A wheeled stage robot has a sprung castor at each end, on arms that must rise together. A link over the wheel axle ties them. Design the piece that joins the front arm to that link.

Measure x from the axle's centre toward the castor, and heights from the floor.
- The arm's tail is 24 mm wide, ends at x = 20 and has its flat top at 112. It has plain 5.5 mm holes at x = 25.5 and 38.5.
- The link turns on an 8 mm shoulder screw with an M6 thread, at x = 2.2, height 147.7. Its shoulder seats 6 mm beside the arm's centre plane.
- The arm pivots at x = 100, height 106. It swings 6.6 degrees, which lowers the tail.
- The 17 mm axle, at height 110, must still drop out downward.
- A plate between heights 125 and 133 has an opening that ends at x = 46.

The link carries up to 410 N, at most 12° off vertical, centred 14 mm beside the centre plane. Indoor use; five a year.

The link's pin lies over the axle, but nothing may stand under it, or the axle couldn't drop out. So the piece is an upside-down L: a column on the arm's tail and a short reach over the axle.

It is laser cut from 12 mm aluminium 6061-T6, then drilled and tapped. That thickness puts its face 6 mm from the centre plane, where the shoulder screw seats, and gives the M6 thread 12 mm.

The column runs from x = 20 to 44, 2 mm inside the plate's opening. Two M5 threads, 15 mm deep, enter its foot. The reach is 20 mm deep with a round end about the pin. At full swing it comes down to about 8 mm above the axle.

The pin is then 34 mm from the column's middle. At the foot, less the threaded holes, 410 N gives 16 MPa in the plane, 10 MPa across it and 1.6 MPa direct, about 28 MPa in all. That is low for this alloy. The inner corner has a 6 mm radius.

The model, in FreeCAD:

```python
"""Front castor horn. x is the distance from the axle, y the height above the floor; the axle still drops out between the two horns."""

import math
import FreeCAD as App
import Part
from FreeCAD import Vector

THREAD = {3: 0.5, 4: 0.7, 5: 0.8, 6: 1.0, 8: 1.25}  # ISO coarse pitches
SIDES = {-1: "left", 1: "right"}
WHEEL_D = 220
AXLE_Z = WHEEL_D / 2
RAIL = 30
BASE_Z = AXLE_Z + RAIL / 2
CASTOR_H = 100
SWING_X = 100
SWING_T = 12
SWING_BUFFER, SWING_BUFFER_X = (20, 80), 150  # rubber strip that ends its travel
HORN_X, HORN_W, HORN_R, HORN_SCREW, HORN_PINS = 32, 24, 10, 6.5, {"front": 36, "rear": 66}  # a horn on each arm's tail reaches over the axle; heights of their pins above the pivots
PIVOT_PIN = (7.96, 16, 6, 11)
MAT_T = 6


def bore(d, depth, origin, direction):
    """A flat-ended hole from origin along direction."""
    return Part.makeCylinder(d / 2, depth, origin, direction)


def tapped(size, depth, origin, direction):
    """A blind thread, drilled three pitches deeper."""
    thread = bore(size, depth, origin, direction)
    return thread.fuse(bore(size - THREAD[size], depth + 3 * THREAD[size], origin, direction))


PIVOT_Z = CASTOR_H + SWING_T / 2
BUFFER_EDGE = Vector(SWING_BUFFER_X + SWING_BUFFER[0] / 2 - SWING_X, BASE_Z - MAT_T - PIVOT_Z, 0)
SWING_RISE = math.degrees(math.atan2(BUFFER_EDGE.y, BUFFER_EDGE.x) - math.asin(SWING_T / 2 / BUFFER_EDGE.Length))
HORN_FOOT, HORN_SCREWS = CASTOR_H + SWING_T, [HORN_X + s * HORN_SCREW for s in SIDES]
HALF_TRAVEL = App.Placement(Vector(SWING_X, PIVOT_Z, 0), App.Rotation(Vector(0, 0, 1), -SWING_RISE / 2))
HORN_EYES = {end: HALF_TRAVEL.multVec(Vector(-SWING_X, high, 0)) for end, high in HORN_PINS.items()}  # at half travel both lie straight over the axle
end = "front"

pin, near, far = HORN_EYES[end], HORN_X - HORN_W / 2, HORN_X + HORN_W / 2
top, under = pin.y + HORN_R, pin.y - HORN_R
r = 6  # corner radius
m = r * (1 - math.sqrt(0.5))  # from a corner's sides to the middle of its arc

foot_near, foot_far = Vector(near, HORN_FOOT, 0), Vector(far, HORN_FOOT, 0)
outer_1, outer_2 = Vector(far, top - r, 0), Vector(far - r, top, 0)
eye_top, eye_under = Vector(pin.x, top, 0), Vector(pin.x, under, 0)
inner_1, inner_2 = Vector(near - r, under, 0), Vector(near, under - r, 0)

outline = Part.Wire([
    Part.LineSegment(foot_near, foot_far).toShape(),
    Part.LineSegment(foot_far, outer_1).toShape(),
    Part.Arc(outer_1, Vector(far - m, top - m, 0), outer_2).toShape(),
    Part.LineSegment(outer_2, eye_top).toShape(),
    Part.Arc(eye_top, Vector(pin.x - HORN_R, pin.y, 0), eye_under).toShape(),
    Part.LineSegment(eye_under, inner_1).toShape(),
    Part.Arc(inner_1, Vector(near - m, under - m, 0), inner_2).toShape(),
    Part.LineSegment(inner_2, foot_near).toShape(),
])
horn = Part.Face(outline).extrude(Vector(0, 0, SWING_T))
horn = horn.cut(bore(PIVOT_PIN[2], SWING_T, Vector(pin.x, pin.y, SWING_T), Vector(0, 0, -1)))
for x in HORN_SCREWS:
    horn = horn.cut(tapped(5, 15, Vector(x, HORN_FOOT, SWING_T / 2), Vector(0, 1, 0)))

result = horn.removeSplitter()
Part.show(result)
```
